This part carries the rotary table, its worm and the tailstock of a gear hobbing machine along the bed. x and y run from the table's axis, hob at -x; heights are from the floor.
- Bed: ways at y ±215, crests at 607, sloping 40° to 585. Travel 470 mm.
- Table: flat ring at 708, radii 268 to 333; 180 mm bearing bush, its 222 mm flange seated at 552 from below.
- Index wheel: 594 mm diameter, 628 to 672 high, in oil.
- Worm: along x at y -325, height 650; 90 mm bearings, outer faces at x ±194.
- Feed nut: 58 mm, along x at 483; flange on x = 440; 15 kN.
- Tailstock: on 708; M12 bolts at x 400, 478, 552, y ±162.
- Column: at x -313 within y ±200, hollowed to 352 mm radius.
- Work 500 kg, cut 7 kN; oil and chips.
- 60 a year, re-scraped by the customer's fitter.

Table, worm and feed nut must keep their places to each other, so one casting holds all three. GJL-300 is stiff and scrapes well. A full mould allows the hollowed, ribbed underside.

The saddle is 907 mm long on ways 430 mm apart, so it doesn't cock when the screw pushes. It bears only on the slopes of the ways; crests and sides are 2 mm clear. Work and cut press there with 11,900 / (4 x 26 x 907) = 0.13 MPa on average.

The ring way starts at 300 mm radius, 3 mm outside the index wheel. Inside it lies the wheel's oil bath, with its floor at 622. A post round the bush rises to 690 and keeps the oil from running out through the middle.

The nut hangs in a lug 104 mm wide and 92 mm long. At its root, 89 mm above the screw, 15 kN gives 15,000 x 89 / 146,700 = 9 MPa.

CAD program (CadQuery, mm):

```python
"""Saddle."""

import math
import cadquery as cq

X, Y, Z = cq.Vector(1, 0, 0), cq.Vector(0, 1, 0), cq.Vector(0, 0, 1)
SIDES, CAP, HEX, BUTTON = (-1, 1), "ISO4762", "ISO4017", "ISO7380"


class Screws:
    def __init__(self, standard, d, length, seats, out, grip, sink=0):  # seats: under the heads; sink: counterbore
        self.standard, self.d, self.length = standard, d, length
        self.seats, self.out, self.grip, self.sink = seats, out, grip, sink


class Dowels:
    def __init__(self, d, length, places, out):  # places: where they cross the joint
        self.d, self.length, self.places, self.out = d, length, places, out


def ring(centre, axis, circle, count, start=45):
    """Places on a bolt circle about one of the main axes."""
    u, v = (Y, Z) if axis.x else (X, Z) if axis.y else (X, Y)
    angles = [math.radians(start + 360 * k / count) for k in range(count)]
    return [cq.Vector(centre) + (u * math.cos(a) + v * math.sin(a)) * (circle / 2) for a in angles]


def grid(xs, ys, zs):
    """Places at every combination of the given coordinates."""
    xs, ys, zs = (v if isinstance(v, (tuple, list)) else [v] for v in (xs, ys, zs))
    return [cq.Vector(x, y, z) for x in xs for y in ys for z in zs]


def both(half, middle=0):
    return (middle - half, middle + half)


RING_LEAD, RING_LEAD_ANGLE = 1.6, 20  # lead-in of a bore that an O-ring enters, ISO 3601-2
BEARINGS = {"7011": (55, 66, 90, 18)}  # bore, inner ring, outside, width
BIG_BEARING_D = BEARINGS["7011"][2]
GASKET = 1
END_PLAY = 0.2
FEED_WORM_D, FEED_WHEEL_D = 50, 3 * 40
INDEX_WORM_D, INDEX_WHEEL_D = 74, 6 * 96
FEED_CENTRES, INDEX_CENTRES = (FEED_WORM_D + FEED_WHEEL_D) / 2, (INDEX_WORM_D + INDEX_WHEEL_D) / 2
RIB = 16
VEE_Y = 215
VEE_HALF = 30
VEE_UNDER = 560
VEE_EAVE = 585
VEE_TOP = 607
INDEX_Y = -INDEX_CENTRES
INDEX_Z = 650
FEED_Z = 398
RADIAL_Z = FEED_Z + FEED_CENTRES
SADDLE_X, SADDLE_HALF, SADDLE_R, SADDLE_TOP, SADDLE_UNDER = (-303, 604), 270, 335, 708, 572
WORM_BOX_HALF = 205
WORM_BOX_FRONT = -410
WORM_BOX_UNDER = 562
WINDOW_AT = cq.Vector(-12, WORM_BOX_FRONT, 632)
TABLE_FOOT = 530
TABLE_HUB_D = 256
TABLE_BUSH_FLANGE = 222
TABLE_BUSH_SEAT = TABLE_FOOT + 22
TABLE_HUB_FOOT = TABLE_FOOT + END_PLAY  # the table lies on its ring way by its weight, and the retainer runs clear under the hub
RADIAL_NUT_X, CLAMPS_X, CLAMP_Y, CLAMP_TOP = 440, (-283, 478), -257, 660
KEEPERS_X = (-205, 552)
DEPTH_POSTS = grid((50, 540), SADDLE_HALF, 575)
TAIL_BACK = 594
TAIL_FOOT = 782
WIPER_T, WIPER_PLATE_T = 4, 2
VEE_WIPER_SCREWS = [Screws(BUTTON, 4, 12, grid(x + way * (WIPER_T + WIPER_PLATE_T), [s * y for s in SIDES for y in both(24, VEE_Y)], 611), X * way, WIPER_T + WIPER_PLATE_T)
                    for way, x in zip(SIDES, SADDLE_X)]
SADDLE_KEEPER_SCREWS = Screws(CAP, 10, 30, grid([x + dx for x in KEEPERS_X for dx in both(30)], both(-CLAMP_Y), VEE_UNDER - 10), -Z, 10, 10)
PAD_SCREWS = Screws("ISO7379", 6, 23, grid([x + 16 for x in CLAMPS_X], CLAMP_Y, VEE_UNDER - 12), -Z, 12, 8)
TABLE_BUSH_SCREWS = Screws(CAP, 8, 25, ring((0, 0, TABLE_BUSH_SEAT - 12), Z, 202, 6, 15), -Z, 12)
WORM_CAP_SCREWS = [Screws(CAP, 6, 20, ring((s * (WORM_BOX_HALF + 10), INDEX_Y, INDEX_Z), X, 103, 4), X * s, 10, 10) for s in SIDES]
WINDOW_SCREWS = Screws(CAP, 6, 20, [WINDOW_AT + p for p in grid((-93, -33, 33, 93), -8 - GASKET, both(39))], -Y, 8 + GASKET)
PAN_SCREWS = Screws(CAP, 6, 20, grid((-170, 0, 170), (-399, -281), WORM_BOX_UNDER - 8), -Z, 8 + GASKET, 6)
RADIAL_NUT_SCREWS = Screws(CAP, 8, 25, grid(RADIAL_NUT_X + 12, both(38), RADIAL_Z), X, 12)
TAIL_BOLTS = Screws(HEX, 12, 100, grid((400, 478, 552), both(162), TAIL_FOOT), Z, TAIL_FOOT - SADDLE_TOP)
TAIL_DOWELS = Dowels(12, 40, [cq.Vector(439, -162, SADDLE_TOP), cq.Vector(515, 162, SADDLE_TOP)], Z)


def block(x, y, z, r=0, axis="Z"):
    """A box between limits, with its edges along the axis rounded."""
    body = cq.Workplane(origin=(x[0], y[0], z[0])).box(x[1] - x[0], y[1] - y[0], z[1] - z[0], centered=False)
    return body.edges("|" + axis).fillet(r) if r else body


def drills(holes):
    """Cylinders for holes (start, way, diameter, depth)."""
    return cq.Workplane().newObject([cq.Solid.makeCylinder(d / 2, depth, at, way) for at, way, d, depth in holes])


def cylinders(places, axis, d, length):
    """Cylinders that start at the places and run along the axis."""
    return drills([(p, axis, d, length) for p in places])


def spun(profile):
    """A sketch of (radius, height), revolved about the z axis."""
    return cq.Workplane("XZ").placeSketch(profile).revolve(360, (0, 0, 0), (0, 1, 0))


def tapped_depth(screws):
    """Half a diameter deeper than the tip."""
    return screws.length - screws.grip + screws.d / 2


def tapped(sets):
    """Tapped holes for sets of screws."""
    return drills([(p - s.out * s.grip, -s.out, s.d, tapped_depth(s)) for s in sets for p in s.seats])


def dowelled(dowels):
    """The holes that dowels are pressed into."""
    return cylinders(dowels.places, -dowels.out, dowels.d, dowels.length / 2 + 1)


NUT_D = 58
NUT_LUG_L = 68
SCREW_TUBE_D = 48
SCREW_TUBE_SEAT = 24
SADDLE_LUG_L = NUT_LUG_L + SCREW_TUBE_SEAT


def vee(side, play):
    """The section of a bed way."""
    corners = [(-VEE_HALF - play, VEE_UNDER - play), (-VEE_HALF - play, VEE_EAVE), (-VEE_HALF, VEE_EAVE), (-4, VEE_TOP), (-4, VEE_TOP + play)]
    corners += [(-u, v) for u, v in reversed(corners)]
    return [(side * (VEE_Y + u), v) for u, v in corners]


TABLE_BUSH_D = 180
TABLE_HUB_TOP = 690
WORM_AXIS, WORM_ROOM = cq.Vector(0, INDEX_Y, INDEX_Z), (both(135), (WORM_BOX_FRONT + 22, -290))
SADDLE_PLUG, SADDLE_GLASS = cq.Vector(152, -352, SADDLE_TOP - 2), cq.Vector(268, -SADDLE_HALF, 590)
SADDLE_GALLERY, RING_GROOVE_R, PAN_SEAT = cq.Vector(SADDLE_GLASS.x, SADDLE_HALF, 612), 316, WORM_BOX_UNDER + GASKET
RING_NIPPLE, JOURNAL_NIPPLE = cq.Vector(0, SADDLE_R + 3, 680), cq.Vector(-SADDLE_R, 0, 611)
NUT_NIPPLE = cq.Vector(RADIAL_NUT_X - NUT_LUG_L / 2, SADDLE_HALF, 616)
SADDLE_NIPPLES, LUG_UNDER = [(SADDLE_GALLERY, Y), (RING_NIPPLE, Y), (JOURNAL_NIPPLE, -X), (NUT_NIPPLE, Y)], RADIAL_Z - 42
SADDLE_OIL_HOLES = [(SADDLE_GLASS + Z * 9, Y, 8, SADDLE_HALF - VEE_Y),
                    (RING_NIPPLE, -Y, 6, RING_NIPPLE.y - RING_GROOVE_R + 4),
                    (cq.Vector(0, RING_GROOVE_R, SADDLE_TOP - 2), -Z, 5, SADDLE_TOP - 2 - RING_NIPPLE.z),
                    (JOURNAL_NIPPLE, X, 8, SADDLE_R - TABLE_BUSH_D / 2 + 3),
                    (NUT_NIPPLE, -Y, 8, SADDLE_HALF + 5),
                    (cq.Vector(NUT_NIPPLE.x, 0, RADIAL_Z + NUT_D / 2 - 1), Z, 6, NUT_NIPPLE.z - RADIAL_Z - NUT_D / 2 + 1)]
TUBE_SCREW, NUT_WAY_PLUG = grid((RADIAL_NUT_X - NUT_LUG_L - SCREW_TUBE_SEAT / 2, NUT_NIPPLE.x), 0, LUG_UNDER)
SADDLE_SCREWS = (SADDLE_KEEPER_SCREWS, PAD_SCREWS, *WORM_CAP_SCREWS, WINDOW_SCREWS, PAN_SCREWS, RADIAL_NUT_SCREWS, TABLE_BUSH_SCREWS, TAIL_BOLTS, *VEE_WIPER_SCREWS)


def saddle_casting():
    deck = 640
    saddle = block(SADDLE_X, both(SADDLE_HALF), (VEE_UNDER, deck), 20).faces(">Z").edges().fillet(18)
    sections = []
    for z, x, half, r in ((deck - 6, (120, SADDLE_X[1] - 6), SADDLE_HALF - 6, 16),
                          (deck + 26, (150, SADDLE_X[1] - 8), 208, 26),
                          (SADDLE_TOP, (180, TAIL_BACK), 180, 30)):
        section = cq.Workplane(origin=((x[0] + x[1]) / 2, 0, z)).rect(x[1] - x[0], 2 * half).val()
        sections.append(section.fillet2D(r, section.Vertices()))
    saddle = saddle.union(cq.Workplane(obj=cq.Solid.makeLoft(sections)))
    rim = (
        cq.Sketch()
        .polygon([(0, 600), (SADDLE_R - 30, 600), (SADDLE_R, 630), (SADDLE_R, SADDLE_TOP), (0, SADDLE_TOP), (0, 600)])
        .vertices(cq.selectors.NearestToPointSelector((SADDLE_R, 630, 0)))
        .fillet(20)
    )
    worm_box = block(both(WORM_BOX_HALF), (WORM_BOX_FRONT, -250), (PAN_SEAT, SADDLE_TOP - 2)).edges("not(>Y or <Z)").fillet(28)
    saddle = (
        saddle.union(spun(rim))
        .union(worm_box)
        .union(cylinders([WORM_AXIS - X * WORM_BOX_HALF], X, 114, 2 * WORM_BOX_HALF))
        .union(cylinders(grid(CLAMPS_X, CLAMP_Y, CLAMP_TOP), -Z, 25, 40))
    )

    # underside: hollows, hub and the lug of the nut
    hollow = (
        cq.Sketch()
        .polygon([(160, SADDLE_UNDER), (110, 622), (-110, 622), (-160, SADDLE_UNDER), (160, SADDLE_UNDER)])
        .vertices(">Y")
        .fillet(40)
    )
    saddle = (
        saddle.cut(block(SADDLE_X, both(VEE_Y), (VEE_UNDER, SADDLE_UNDER)))
        .cut(cq.Workplane("YZ", origin=(RADIAL_NUT_X + 20, 0, 0)).placeSketch(hollow).extrude(SADDLE_X[1] - RADIAL_NUT_X - 20))
        .cut(block((350, 560), both(125), (SADDLE_UNDER + 30, SADDLE_TOP), 30))
        .union(block(both(12, NUT_NIPPLE.x), (-16, 130), (SADDLE_UNDER + 28, NUT_NIPPLE.z + 12)))
        .union(cylinders([RING_NIPPLE], -Y, 26, 12))
        .union(cylinders([JOURNAL_NIPPLE], X, 26, 34))
    )
    for x in ((-275, -130), (130, 245)):
        for y in ((-165, -RIB / 2), (RIB / 2, 165)):
            saddle = saddle.cut(block(x, y, (SADDLE_UNDER, SADDLE_UNDER + 28), 20))
    table_room = (
        cq.Sketch()
        .polygon([(0, TABLE_HUB_TOP), (112, TABLE_HUB_TOP), (116, 622), (300, 622), (300, SADDLE_TOP), (0, SADDLE_TOP), (0, TABLE_HUB_TOP)])
        .vertices(cq.selectors.NearestToPointSelector((116, 622, 0)))
        .fillet(6)
    )
    saddle = (
        saddle.union(block((RADIAL_NUT_X - SADDLE_LUG_L, RADIAL_NUT_X), both(52), (LUG_UNDER, SADDLE_UNDER + 20), 14, "X"))
        .union(cylinders([cq.Vector(0, 0, TABLE_HUB_FOOT)], Z, TABLE_HUB_D, 60))
        .cut(spun(table_room))
    )

    # worm chamber with its window
    saddle = saddle.cut(block(*WORM_ROOM, (WORM_BOX_UNDER, INDEX_Z + 20), 12))
    for s in SIDES:
        saddle = saddle.cut(cylinders([WORM_AXIS + X * (s * WORM_BOX_HALF)], X * s, 118, 500))
    return saddle.cut(block(both(83, WINDOW_AT.x), (WORM_BOX_FRONT, WORM_BOX_FRONT + 25), both(28, WINDOW_AT.z), 5, "Y"))


def make_saddle():
    saddle = saddle_casting()
    for s in SIDES:
        saddle = saddle.cut(cq.Workplane("YZ", origin=(-SADDLE_R, 0, 0)).polyline(vee(s, 2)).close().extrude(SADDLE_X[1] + SADDLE_R))
    table_foot, nut_face = cq.Vector(0, 0, TABLE_FOOT), cq.Vector(RADIAL_NUT_X, 0, RADIAL_Z)
    saddle = (
        saddle.cut(cylinders([table_foot], Z, TABLE_BUSH_D, 200))
        .cut(cylinders([table_foot], Z, TABLE_BUSH_FLANGE + 2, TABLE_BUSH_SEAT - TABLE_FOOT))
        .cut(cylinders([nut_face], -X, NUT_D, NUT_LUG_L + 1))
        .cut(cylinders([nut_face], -X, SCREW_TUBE_D + 0.2, SADDLE_LUG_L))
        .cut(cylinders([TUBE_SCREW, NUT_WAY_PLUG], Z, 8, 20))
        .cut(cylinders(DEPTH_POSTS, -Y, 8, 16))
        .cut(cylinders([WORM_AXIS - X * WORM_BOX_HALF], X, BIG_BEARING_D, 2 * WORM_BOX_HALF))
    )
    mouth_r = BIG_BEARING_D / 2 + RING_LEAD * math.tan(math.radians(RING_LEAD_ANGLE))
    for s in SIDES:
        lead_in = cq.Solid.makeCone(mouth_r, BIG_BEARING_D / 2, RING_LEAD, WORM_AXIS + X * (s * WORM_BOX_HALF), X * -s)
        saddle = saddle.cut(cq.Workplane(obj=lead_in))
    saddle = (
        saddle.cut(cylinders([SADDLE_PLUG], -Z, 16, 30))
        .cut(cylinders([SADDLE_PLUG], Z, 26, 5))
        .cut(cylinders(grid(CLAMPS_X, CLAMP_Y, CLAMP_TOP), -Z, 12.1, 110))
    )

    # one gallery oils both vees; the glass looks into the front pocket
    saddle = saddle.cut(drills([(SADDLE_GLASS, Y, 33, 12), *[(at, -out, 10, 10) for at, out in SADDLE_NIPPLES],
                                (SADDLE_GALLERY, -Y, 8, SADDLE_HALF + VEE_Y), *SADDLE_OIL_HOLES]))
    for y in both(VEE_Y):
        saddle = saddle.cut(block(both(7, SADDLE_GALLERY.x), both(20, y), (VEE_EAVE, SADDLE_GALLERY.z + 6), 6))
    ring_groove = cq.Workplane(origin=(0, 0, SADDLE_TOP - 2)).circle(RING_GROOVE_R + 4).circle(RING_GROOVE_R - 4).extrude(2)
    return saddle.cut(ring_groove).cut(tapped(SADDLE_SCREWS)).cut(dowelled(TAIL_DOWELS))


result = make_saddle()
```
